Two screws close the front hatch, and each needs something solid between its head and the sill, because the hatch skin is thin plastic.

Measure from the sill's top face. The hatch's inner frame, 3 mm plywood, must be carried by this part with its underside 3 mm up, so that a 4.5 mm foam seal is squeezed to 3 mm and no further. The hatch skin's outside is about 35 mm up. The screw is an M4 × 40 with a 7.6 mm button head. It enters a T-nut set from below in a 5.6 mm hole in the 3 mm plywood sill; the nut's thread is 4 mm long and starts level with the sill's top face. Allow 500 N of screw force.

The part stays in the hatch when it is lifted off, in rain and with dirty hands. 120 a year.

The part is a plain column in compression, so I turn it from 6061 bar, drill it and part it off. Plastic could creep under a screw that stays tight, and then the seal's squeeze would change.

It is 36 mm tall. That brings the screw head to about the skin's surface and leaves 4 mm of the 40 mm shank below the foot, which fills the nut's 4 mm of thread. The bore is 4.5 mm, free for M4.

The 10 mm outside diameter fully supports the 7.6 mm head. At the foot it leaves a ring of about 54 mm² round the 5.6 mm hole, so 500 N presses on the plywood with 9 MPa at most, as the nut's barrel takes a share. The plain outside gives the hatch frame a surface to bond to at any height. One outer edge has a 0.5 mm chamfer.

The part in FreeCAD (millimetres):

```python
"""Latch post."""

import FreeCAD as App
import Part
from FreeCAD import Vector

CLEAR = {3: 3.4, 4: 4.5, 5: 5.5, 6: 6.6}  # ISO 273 medium
LATCH_POST_D = 10
LATCH_POST_H = 36
outside = LATCH_POST_D
bore = CLEAR[4]
height = LATCH_POST_H

spacer = Part.makeCylinder(outside / 2, height).cut(Part.makeCylinder(bore / 2, height))

# top outer rim
rim = [
    e
    for e in spacer.Edges
    if isinstance(e.Curve, Part.Circle)
    and abs(e.Curve.Radius - outside / 2) < 1e-4
    and abs(e.Curve.Center.z - height) < 1e-4
]
spacer = spacer.makeChamfer(0.5, rim)

result = spacer
Part.show(result)
```
